This is the covering beside the operator's opening of a storage machine, on the right, 650 mm high from the counter up and 215 mm wide from the corner trim to the opening's edge; hands brush past it all day. At the trim side a steel post offers M5 threads 20 mm behind the front face, 100 and 600 mm above the counter, and a door guide begins 41 mm behind that face. A safety light curtain must look across the opening from inside the covering, its field from 5 to 605 mm up and 21.5 mm back, on a bar with M4 threads 8 mm back at heights of 20, 100 and 490 mm; a stop button, a selector and a key switch for standard 22 mm holes go within the operator's reach, and 120 are needed a year.

One folded sheet can be face, reveal and fixing flange together, so the jamb is 1 mm DC01, laser cut and bent. A 35 mm flange lies on the post and takes its two screws from the side, where the corner trim hides them.

The reveal is 41 mm deep and just reaches the door guide. A 14 mm return behind it stiffens the edge that people knock against.

The light curtain looks through a slot 602 mm high and 10 mm wide in the reveal, so its housing stays protected behind the sheet. Three 4.5 mm holes beside the slot hold its bar. The slot runs from 4 to 606 mm above the counter, 1 mm past the field at each end; a slot of 596 mm about the same middle would cover the last 2 mm of the field at each end. The curtain's other half looks through the left jamb, whose designer is asked for the same slot, 602 mm high and from 4 to 606 mm.

The switch holes, 22.5 mm, stand in one column 100 mm from the trim. The stop button is highest, 560 mm above the counter, with the others 75 and 145 mm below it, so each can be turned without touching the next. Cut edges are broken 0.3 mm for the hands.

The part in build123d (millimetres):

```python
"""Right jamb. x runs inward from the corner trim, y up from half its height, 325 mm above the counter, and z back from the front face.
The constants in X and Z are measured from the machine's middle and from the floor, where the counter is at 800."""

from build123d import *

WIDTH = 3320
TRIM_R = 85
SKIN = 1
END_FLANGE = 35
EDGE_BREAK = 0.3  # cut edges that the operator's hand meets are brushed before coating
FACE_X = WIDTH / 2 - TRIM_R
OPENING_X, COUNTER_Z, LINTEL_Z = 1360, 800, 1450
JAMB_SCREW_Z, JAMB_DEPTH = (900, 1400), 41
SWITCH_X, SWITCH_Z = 1475, (1360, 1285, 1215)
CURTAIN_H = 600
CURTAIN_W = 15
CURTAIN_SLOT = 10
CURTAIN_BAR_T = 12
CURTAIN_BAR_Y = 8
CURTAIN_SCREW_Z = (820, 900, 1290)
CURTAIN_Y, CURTAIN_Z = CURTAIN_BAR_Y + (CURTAIN_BAR_T + CURTAIN_W) / 2, COUNTER_Z + 5 + CURTAIN_H / 2
SKIN_SCREW_OUT = 20
CUT = Mode.SUBTRACT


def holes(plane, d, points=((0, 0),)):
    with BuildSketch(plane) as s:
        with Locations(*points):
            Circle(d / 2)
    return s.sketch


def folded(plane, points, t, r=None):
    """The section of a folded sheet that lies to the left of the points; the inside radius is r, or one thickness."""
    p, r = [Vector(q) for q in points], r or t
    ways = [(b - a).normalized() for a, b in zip(p, p[1:])]
    left = [Vector(-w.Y, w.X) for w in ways]
    other = [p[0] + left[0] * t, *(q + (a + b) * (t / (1 + a.dot(b))) for q, a, b in zip(p[1:], left, left[1:])), p[-1] + left[-1] * t]
    turns_left = [a.cross(b).Z > 0 for a, b in zip(ways, ways[1:])]
    with BuildSketch(plane) as s:
        with BuildLine():
            FilletPolyline(*p, radius=[r + t if k else r for k in turns_left])
            FilletPolyline(*other, radius=[r if k else r + t for k in turns_left])
            Line(p[0], other[0])
            Line(p[-1], other[-1])
        make_face()
    return s.sketch


def cut_edges(sheet, t, longer=0):
    """Both edges of each straight cut through a sheet of thickness t, if the cut is longer than stated."""
    across = lambda edge: abs(edge.length - t) < 0.001
    cuts = [face for face in sheet.faces().filter_by(GeomType.PLANE) if face.edges().filter_by(across) and face.area > longer * t]
    return [edge for face in cuts for edge in face.edges() if not across(edge)]


brushed = True
up = 1
brushed = brushed

width, middle, half = FACE_X - OPENING_X, (COUNTER_Z + LINTEL_Z) / 2, (LINTEL_Z - COUNTER_Z) / 2
with BuildPart() as p:
    extrude(folded(Plane.XZ, [(0, END_FLANGE), (0, 0), (width, 0), (width, JAMB_DEPTH), (width - 14, JAMB_DEPTH)], SKIN), half, both=True)
    extrude(holes(Plane.YZ, 5.5, [(up * (z - middle), SKIN_SCREW_OUT) for z in JAMB_SCREW_Z]), SKIN, mode=CUT)
    with BuildSketch(Plane.YZ.offset(width)):
        with Locations((up * (CURTAIN_Z - middle), CURTAIN_Y)):
            Rectangle(CURTAIN_H + 2, CURTAIN_SLOT)  # clears the curtain's field by 1 at each end
        with Locations(*[(up * (z - middle), CURTAIN_BAR_Y) for z in CURTAIN_SCREW_Z]):
            Circle(2.25)
    extrude(amount=-SKIN, mode=CUT)
    if up > 0:
        extrude(holes(Plane.XY, 22.5, [(FACE_X - SWITCH_X, z - middle) for z in SWITCH_Z]), SKIN, mode=CUT)  # IEC 60947-5-1, D22
    if brushed:
        chamfer(cut_edges(p, SKIN), EDGE_BREAK)

result = p.part
```
